A pinion's two bearings must sit in an aluminium forearm so that a fitter can adjust the gear's backlash. The forearm has a blind bore of 32 mm, at least 67 mm deep, with a 23 mm shaft hole in its floor and an M6 thread from the side, 25 mm above the floor. From that floor, a ball bearing (28 mm outside, 8 wide) lies at 0 to 8 mm and a needle bearing (23 mm outside, 20 wide) at 30 to 50 mm; they bear up to 0.9 and 2.6 kN. The pinion's shaft is 15 mm thick. The pinion's teeth start at 52 mm. In one of the three places screw heads circle past, coming within 13.8 mm of the bore's axis and down to 49 mm from its floor. The centre distance should shift by 0.2 mm either way. 1,200 a year.

Turning a sleeve whose bore is off centre shifts the pinion without slots or loose blocks. The bore stands 0.2 mm off the outside. A quarter turn either way moves the gears by that much, and changes the backlash by 2 x tan 20° x 0.2 = 0.15 mm.

C45 steel holds the bearings in a wall that is only 1.8 mm thick at the ball bearing. The sleeve is turned, bored off centre in soft jaws, and ground at its seats. The ball bearing slides in and is shut between the forearm's floor and a shoulder, where the bore narrows to 20 mm. The needle bearing is pressed in.

Round the middle, 36 dimples of 2 mm let a pin, put in through the M6 hole, walk the sleeve round. They stand 2.8 mm apart. The hole's core is only 5 mm wide, so a 1.8 mm pin can travel 5 - 1.8 = 3.2 mm in it, and reaches each next one. Sixteen dimples would stand 6.3 mm apart, and the next would still be hidden when the pin meets the hole's side. A set screw then locks the sleeve. The last 2 mm are turned down to 26 mm, so the passing screw heads clear it.

The model, in CadQuery:

```python
"""Eccentric sleeve."""

import cadquery as cq

SLEEVE_D = 32
SLEEVE_LENGTH = 50
ECCENTRIC = 0.2
NEEDLE_BEARING, PINION_BEARING = (7.5, 11.5, 20), (6, 14, 8)

SLEEVE_SEAT, SLEEVE_NECK, NECK_AT = SLEEVE_D / 2 - 0.015, 13, SLEEVE_LENGTH - 2  # the heads of the roll gear's screws pass the neck
BALL_SEAT, NEEDLE_SEAT, NEEDLE_AT = PINION_BEARING[1] + 0.005, NEEDLE_BEARING[1] - 0.008, SLEEVE_LENGTH - NEEDLE_BEARING[2]
SLEEVE_BORE = [(BALL_SEAT + 0.3, 0), (BALL_SEAT, 0.3), (BALL_SEAT, PINION_BEARING[2]), (10, PINION_BEARING[2]),
               (10, NEEDLE_AT), (NEEDLE_SEAT, NEEDLE_AT), (NEEDLE_SEAT, SLEEVE_LENGTH - 0.3), (NEEDLE_SEAT + 0.3, SLEEVE_LENGTH)]

bore = (
    cq.Workplane("XZ")
    .polyline([(0, 0), *SLEEVE_BORE, (0, SLEEVE_LENGTH)])
    .close()
    .revolve(360, (0, 0), (0, 1))
    .translate((0, ECCENTRIC, 0))
)

# A pin of 1.8 travels 3.2 in the core of the set screw's hole, and so reaches from each dimple to the next, 2.8 away
dimple = (
    cq.Workplane("XY")
    .polyline([(0, 0), (0, 1), (-1.2, 1), (-1.8, 0)])
    .close()
    .revolve(360, (0, 0), (1, 0))
    .val()
)
dimples = (
    cq.Workplane("XY", origin=(0, 0, SLEEVE_LENGTH / 2))
    .polarArray(SLEEVE_D / 2, 5, 360, 36)
    .eachpoint(lambda loc: dimple.moved(loc), useLocalCoordinates=True)
)

sleeve = (
    cq.Workplane("XY")
    .circle(SLEEVE_SEAT)
    .extrude(NECK_AT)
    .edges("%CIRCLE")
    .chamfer(0.5)
    .faces(">Z")
    .workplane(origin=(0, 0, NECK_AT))
    .circle(SLEEVE_NECK)
    .extrude(SLEEVE_LENGTH - NECK_AT)
    .faces(">Z")
    .edges()
    .chamfer(0.3)
    .cut(bore)
    .cut(dimples)
)

result = sleeve
```
